A toy drone's camera is aimed by finger, from level to 30 degrees down, and must stay where it is put. Design the head that holds the image sensor and tilts in the camera's case. Zero is the middle of the tilt axis.

- The case forks round the head: cheeks 14.8 mm apart, each with an eye 2.66 mm across that ends 9.75 mm from the middle.
- A rubber O-ring, 2.5 mm inside with a 1 mm cord, sits in one cheek round the axis, in a seat 4.1 mm across, and gives the friction.
- The case's back wall is 4.1 mm behind the axis. It has a window on each side, from 5.5 to 7.3 mm out (on one side from 0.8 mm, for the ribbon), into a room 2.55 mm high above and below the axis.
- The drone's belly passes 3.6 mm above the axis.
- Sensor: a barrel 4.5 mm across and 5.5 long, with a lens 3.1 mm across and 0.95 long in front, and a ribbon behind.

Aiming takes 1 to 2 N; a rough pull on the lens reaches 7 N. 100,000 a year.

The head is a drum 7 mm across and 14.2 mm wide, so it turns under the belly with 0.1 mm to spare and leaves 0.3 mm at each cheek. ABS gives it the stiffness and finish of a camera part.

Two trunnions, 2.5 mm thick, run in the eyes, and one carries the O-ring, whose cord is squeezed from 1 to 0.8 mm in its seat. They are moulded with the drum, and the mould parts through them, so it opens along the lens's axis and needs no slides.

A barrel reaches 6.8 mm forward of the axis. It holds the sensor behind a 1.05 mm front wall with a 3.2 mm hole for the lens, and gives the finger a lever. A shallow hollow lies on each side of it.

The stops are two lugs behind the drum that reach through the case's windows. They rest on the room's floor when the lens is level and meet its roof at 30 degrees, so the ribbon never has to stop the head.

The model, in build123d:

```python
"""Lens head."""

import math
from build123d import *

LID_WALL = 1.05
DRAFT = 0.6
CAMERA_H = 7.2
HEAD_W = 14.2
HEAD_D = 7
HEAD_TILT = 30
BARREL_D, BARREL_L, LENS_D = 6.8, 6.8, 3.1
SCOOP_END, SCOOP_H, SCOOP_FLOOR = 6.1, 4.2, 2.1  # a hollow in the head's front, on each side of the barrel
TRUNNION_D = 2.5
TRUNNION_END = 9.3
SENSOR_D = 4.5
LUG_XS, LUG_END = (5.8, 6.95), 5.1


def lean(height, angle=DRAFT):
    return abs(height) * math.tan(math.radians(angle))


def post(at, d, root, tip, draft=DRAFT):
    """A round boss, pin or hole, d across at its tip and wider toward its root."""
    way = 1 if tip > root else -1
    return Solid.make_cone(d / 2 + lean(tip - root, draft), d / 2, abs(tip - root), Plane((*at, root), z_dir=(0, 0, way)))


def bore(at, d, low, high):
    return Solid.make_cylinder(d / 2, high - low, Plane((*at, low)))


def block(xs, ys, root, tip, draft=0):
    """A rib, pad or window over xs by ys at its tip, wider toward its root."""
    (x0, x1), (y0, y1), more, way = sorted(xs), sorted(ys), lean(tip - root, draft), 1 if tip > root else -1
    w, h = x1 - x0, y1 - y0
    corner = Plane((x0 - more, y1 + more if way > 0 else y0 - more, root), x_dir=(1, 0, 0), z_dir=(0, -way, 0))
    return Solid.make_wedge(w + 2 * more, abs(tip - root), h + 2 * more, more, more, w + more, h + more, corner)


def along_y(shape):
    """Turns a feature that is drawn along z so that it points forward."""
    return shape.rotate(Axis.X, 90)


def head_hollows():
    """Formed from behind: the sensor's seat, and a pocket on each side of it."""
    pockets = [block((s * (SENSOR_D / 2 + 1.25), s * (HEAD_W / 2 - 1.4)), (-1.5, 1.5), -HEAD_D, 0.8, DRAFT) for s in (1, -1)]
    return [along_y(h) for h in (post((0, 0), SENSOR_D + 0.16, -HEAD_D, BARREL_L - LID_WALL), *pockets)]


with BuildPart() as head:
    with BuildSketch():
        end, back = HEAD_W / 2, HEAD_W / 2 - lean(HEAD_D, 1)
        Polygon((end, 0), (back, HEAD_D), (-back, HEAD_D), (-end, 0), (-back, -HEAD_D), (back, -HEAD_D), align=None)
    extrude(amount=HEAD_D, both=True)
    Cylinder(HEAD_D / 2, 2 * HEAD_W, rotation=(0, 90, 0), mode=Mode.INTERSECT)
    Cylinder(TRUNNION_D / 2, 2 * TRUNNION_END, rotation=(0, 90, 0))
    ends = head.edges().group_by(Axis.X)
    chamfer(ends[0] + ends[-1], 0.3)
    add(along_y(block((-SCOOP_END, SCOOP_END), (-SCOOP_H / 2, SCOOP_H / 2), HEAD_D, SCOOP_FLOOR, 3)), mode=Mode.SUBTRACT)
    add(along_y(post((0, 0), BARREL_D - 0.1, 0, BARREL_L, 0.6)))
    fillet(head.edges().group_by(Axis.Y)[0], 0.5)
    sill, tilt = CAMERA_H / 2 - LID_WALL - 0.03, math.radians(HEAD_TILT)  # two lugs stop on the case's floor and roof
    add([block((s * LUG_XS[0], s * LUG_XS[1]), (1.5, LUG_END), -sill, (sill - LUG_END * math.sin(tilt)) / math.cos(tilt)) for s in (1, -1)])
    add([*head_hollows(), along_y(bore((0, 0), LENS_D + 0.1, 0, BARREL_L + 1))], mode=Mode.SUBTRACT)

result = head.part
```
